- This is the cover over the service box at the tail of a firefighting robot. x runs forward from the tail, y from the middle, z from the ground, in mm.
- It stands on a deck at z 700, from x 0 to x 359. Separate side plates fill y 318 to 320 on both sides.
- A service panel, 226 long and 316 wide, lies below, centred on x 175. Hands must reach all of it from above. Its tallest device ends at z 740.
- An insulated lid closes the access on a seal 12 wide.
- The lid's hinges sit in a separate sunken well, which needs x 314 and forward, y ±208, from z 755 up.
- Four antennas with M12 bases stand at x 185 and 285, y ±253.
- Keep below z 850.
- It sees flame at 1000 °C for half an hour, and hose water.
- 60 a year are needed.

Access, lid seal and antennas all want one continuous top, so rear, top and front are a single strip of 2 mm stainless 310S. It stands the flame at 1000 °C; 304 scales heavily above about 900 °C. It is laser-cut and folded on the brake with 3 mm inside bends. The strip is 636 mm wide and fits between the side plates.

The rear wall rises to z 757. From there the top climbs to z 780 at x 165, so its rear part drains toward the tail; the rest is level. The front wall leans slightly forward to the deck.

The opening is 230 × 320 mm with 10 mm corners. It clears the service panel by 2 mm all round and leaves an unbroken band for the seal, with one slight bend on each side. A notch 416 mm wide, from x 314 forward and z 755 up, takes the hinge well. Four 13 mm holes pass the M12 antenna bases.

The part in CadQuery (millimetres):

```python
"""Box top."""

import math
import cadquery as cq

RIGHT, LEFT = -1, 1
SIDES = (RIGHT, LEFT)
PANEL_T, PANEL_R = 2, 3
FENDER_Z = 700
BOX_Y, BOX_TOP = 320, 780
BOX_LINE = [(0, FENDER_Z), (0, 757), (165, BOX_TOP), (349, BOX_TOP), (359, FENDER_Z + 0.3)]
HATCH_X = (60, 290)
HATCH_Y = 160
LID_Y = 205
WELL_X, WELL_Y, WELL_Z = 314, LID_Y + 3, 755  # the recess that holds the lid's hinges
ANTENNA_L = {185: 60, 285: 80}  # by their x
ANTENNAS = [(x, s * 253) for x in ANTENNA_L for s in SIDES]


def inset(line, t):
    """The line in (x, z) moved by t to its right, with sharp corners."""
    normals = []
    for (x0, z0), (x1, z1) in zip(line, line[1:]):
        length = math.hypot(x1 - x0, z1 - z0)
        normals.append(((z1 - z0) / length, (x0 - x1) / length))
    points = []
    for (x, z), n, m in zip(line, normals[:1] + normals, normals + normals[-1:]):
        k = t / (1 + n[0] * m[0] + n[1] * m[1])
        points.append((x + k * (n[0] + m[0]), z + k * (n[1] + m[1])))
    return points


# folded sheet
inner_line = inset(BOX_LINE, PANEL_T)
top = (
    cq.Workplane("XZ")
    .polyline(BOX_LINE + inner_line[::-1])
    .close()
    .extrude(BOX_Y - PANEL_T, both=True)
)
for line, radius in ((BOX_LINE, PANEL_R + PANEL_T), (inner_line, PANEL_R)):
    for x, z in line[1:-1]:
        top = top.edges(cq.selectors.NearestToPointSelector((x, 0, z))).fillet(radius)

# hatch, with round corners
hatch = (
    cq.Workplane("XY", origin=(sum(HATCH_X) / 2, 0, 750))
    .rect(HATCH_X[1] - HATCH_X[0], 2 * HATCH_Y)
    .extrude(40)
    .edges("|Z")
    .fillet(10)
)

# hinge recess
well = cq.Workplane("XY", origin=(WELL_X, -WELL_Y, WELL_Z)).box(
    BOX_LINE[-1][0] - WELL_X, 2 * WELL_Y, BOX_TOP - WELL_Z, centered=False
)

# antenna holes
antenna_holes = cq.Workplane("XY", origin=(0, 0, 770)).pushPoints(ANTENNAS).circle(13 / 2).extrude(20)

result = top.cut(hatch).cut(well).cut(antenna_holes)
```
